Design the removable, washable lining for the left side panel of a rigid back brace, two a year. Distances run round the back from its middle line: the panel is straight to 86 mm, then curves from 11° to 70° at radii of about 74 to 130 mm, and its hard front rim lies 211 mm out at height 453, 202 at 540 and 220 at 687. Two hook-and-loop strips of 20 x 50 mm hold the lining, at 186 mm, height 480, and 196 mm, height 660. Toward the spine its edge passes behind a centre lining that ends about 105 mm out, and it moves with the panel, 12 mm inward and 8 mm outward. The wearer's flank rests on it, narrowest at heights 515 to 615, and the arm swings past the rim, so no hard edge there may be felt through a thin, sweaty top.

The lining must pad a hard rim and follow a flank that narrows at the waist. Fabric-faced foam, 5 mm thick, cut flat and rolled warm, does both without a tool.

Two darts of 5 mm split it into three bands, so that flat foam can take the waist. The bands are joined by a strip 22 mm wide along the front edge. Putting the joint there gives an unbroken edge past the rim, where the arm brushes it. At the waist that edge stands about 8 mm beyond the panel.

From the joint each band runs flat for 26 to 33 mm, where the panel is straight, then rolls through 31 to 37°. Each band is about 102 mm long and ends in a short, rounded tip that slips behind the centre lining as the width is reduced. At the widest setting a gap of a few millimetres opens there.

Air holes of 3.6 mm follow the top and bottom edges in two staggered rows. The two corners of the front edge are rounded to 15 mm.

CAD program (CadQuery, mm):

```python
"""Left back liner.

The origin lies on the front edge at height 515, at the top of the lowest band and halfway through the foam.
x runs toward the spine, y up along the lowest band, and z out from the wearer.
"""

import math
import cadquery as cq

LINER_T, LINER_CORNER, LINER_TIP_R = 5, 15, 6
AIR_HOLE_D, AIR_HOLE_STEP, AIR_HOLE_MARGIN = 3.6, 7, 8  # the smallest hole that the laser cuts in this foam
DART, LINER_BRIDGE = 5, 22
OUTER_EDGES = (0, None, 1)  # of each band, from the lowest up: its lower edge, none, its upper edge
FOLDS, WAIST = (8, 11.5), 95
HEM, CROWN = (125, 133, 143, 143, 135), (117, 126, 134, 152, 163)
BANDS = [(33, 37, 56, -2, 11, -8), (29, 36, 62, 1, 11, 1), (26, 31, 80, -6, 11, 3)]  # flank, turn, radius, skew, tip, slant


def ray(degrees):
    """Cosine and sine of an angle."""
    return math.cos(math.radians(degrees)), math.sin(math.radians(degrees))


def pos(x, y=0, z=0):
    return cq.Location((x, y, z))


def turned(degrees):
    return cq.Location((0, 0, 0), (0, 0, 1), degrees)


def bend(angle, radius, skew=0.0):
    return radius * math.radians(abs(angle)) / ray(skew)[0], angle, skew


def flat(length):
    return length, 0, 0


def bend_radius(step):
    length, angle, skew = step
    return length * ray(skew)[0] / math.radians(angle)


def advance(step, part=1.0):
    """From the start of a step to a place part of the way along it."""
    length, angle, skew = step
    if not angle:
        return pos(length * part)
    cos, sin = ray(skew)
    radius, slide = bend_radius(step), length * part * sin
    return pos(0, 0, radius) * cq.Location((0, 0, 0), (sin, cos, 0), -angle * part) * pos(sin * slide, cos * slide, -radius)


def walk(place, steps):
    for step in steps:
        place = place * advance(step)
    return place


def rulings(steps, edges):
    """For each step, the straight lines across the band: (place, distance along, slant, low edge, high edge)."""
    place, run, out = pos(0), 0, []
    for k, step in enumerate(steps):
        length, angle, skew = step
        count = max(4, math.ceil(abs(angle) / 12)) if angle else 1
        before, after = (skew, skew) if angle else (steps[k - 1][2] if k else 0, steps[k + 1][2] if k + 1 < len(steps) else skew)
        parts = [i / count for i in range(count + 1)]
        out.append([(place * advance(step, f), run + length * f, math.tan(math.radians(after if f else before)), *edges(run + length * f)) for f in parts])
        place, run = place * advance(step), run + length
    return out


def band(steps, thickness, edges):
    """The solid band, from the origin along x: one loft for each step, closed at the two tips."""

    def cut(place, _, slant, low, high):
        corners = [(y * slant, y, z * thickness / 2) for y, z in ((low, -1), (high, -1), (high, 1), (low, 1))]
        return cq.Wire.makePolygon([(place * pos(*corner)).toTuple()[0] for corner in corners], close=True)

    def sides(wires):
        ends = [wires[0].Center(), wires[-1].Center()]
        faces = cq.Solid.makeLoft(wires).Faces()
        return [face for face in faces if min((face.Center() - end).Length for end in ends) > 0.01]

    cuts = [[cut(*line) for line in lines] for lines in rulings(steps, edges)]
    skin = [face for wires in cuts for face in sides(wires)]
    tips = [cq.Face.makeFromWires(wire) for wire in (cuts[0][0], cuts[-1][-1])]
    return cq.Solid.makeSolid(cq.Shell.makeShell(skin + tips)).clean()


def even_edges(width):
    return lambda run: (-width / 2, width / 2)


def shaped_edges(steps, lows, highs):
    """Edges that run straight from the end of one step to the end of the next."""
    runs = [0]
    for length, _, _ in steps:
        runs.append(runs[-1] + length)

    def edges(run):
        k = sum(run > end for end in runs[1:-1])
        return [edge[k] + (edge[k + 1] - edge[k]) * (run - runs[k]) / steps[k][0] for edge in (lows, highs)]

    return edges


def liner_bands():
    """A liner's three bands, from the lowest up: steps and edges."""
    level = [0] * len(HEM)
    paths = [[flat(LINER_BRIDGE), flat(flank), bend(-turn, radius, skew), (tip, 0, slant)] for flank, turn, radius, skew, tip, slant in BANDS]
    spans = (([-depth for depth in HEM], level), (level, [WAIST] * len(level)), (level, CROWN))
    return [(steps, shaped_edges(steps, *span)) for steps, span in zip(paths, spans)]


def liner_darts():
    """The two darts: how far each lies above the origin of the band under it, and the bridge's step across it."""
    return [(height, (DART, fold, 0)) for height, fold in zip((0, WAIST), FOLDS)]


def band_places():
    places = [pos(0)]
    for height, step in liner_darts():
        places.append(places[-1] * pos(0, height) * turned(90) * advance(step) * turned(-90))
    return places


def air_holes(steps, edges, upper):
    """Two staggered rows along the lower or the upper edge of a band, in the flat."""
    edge = [(run + span[upper] * slant, span[upper]) for lines in rulings(steps, edges) for _, run, slant, *span in lines]
    holes = []
    for k, x in enumerate(range(AIR_HOLE_STEP + AIR_HOLE_MARGIN, int(edge[-1][0]) - 2 * AIR_HOLE_MARGIN, AIR_HOLE_STEP)):
        (x0, y0), (x1, y1) = next(pair for pair in zip(edge, edge[1:]) if pair[1][0] > x)
        inset = AIR_HOLE_MARGIN + k % 2 * AIR_HOLE_STEP
        holes.append((x, round(y0 + (y1 - y0) * (x - x0) / (x1 - x0) + (-inset if upper else inset), 1)))
    return holes


def on_band(steps, x, y):
    """The place on a rolled band that lies at (x, y) in the flat."""
    step, *rest = steps
    slant = math.tan(math.radians(step[2] if step[1] or not rest else rest[0][2]))
    if rest and x - y * slant > step[0]:
        return advance(step) * on_band(rest, x - step[0], y)
    return advance(step, (x - y * slant) / step[0]) * pos(y * slant, y)


def liner_band(steps, edges, outer):
    """One band, with round tips, and air holes along its outer edge if it has one."""
    tip = cq.Plane(walk(pos(0), steps) * turned(-steps[-1][2]))
    foam = (
        cq.Workplane(obj=band(steps, LINER_T, edges))
        .edges()
        .filter(lambda edge: abs(tip.toLocalCoords(edge.Center()).x) < 0.01 and edge.Length() < 2 * LINER_T)
        .fillet(LINER_TIP_R)
    )
    if outer is not None:
        hole = cq.Workplane().cylinder(2 * LINER_T, AIR_HOLE_D / 2).rotate((0, 0, 0), (0, 0, 1), 90).val()
        places = [on_band(steps, *spot) for spot in air_holes(steps, edges, outer)]
        foam = foam.cut(cq.Compound.makeCompound([hole.moved(place) for place in places]))
    return foam.val()


def liner():
    places = band_places()
    foam = cq.Workplane()
    for place, (steps, edges), outer in zip(places, liner_bands(), OUTER_EDGES):
        foam = foam.union(liner_band(steps, edges, outer).moved(place))
    for place, (height, step) in zip(places, liner_darts()):
        dart = band([step], LINER_T, even_edges(LINER_BRIDGE))
        foam = foam.union(dart.moved(place * pos(LINER_BRIDGE / 2, height) * turned(90)))
    return foam.edges("<X").edges("<Y or >Y").fillet(LINER_CORNER)


result = liner()
```
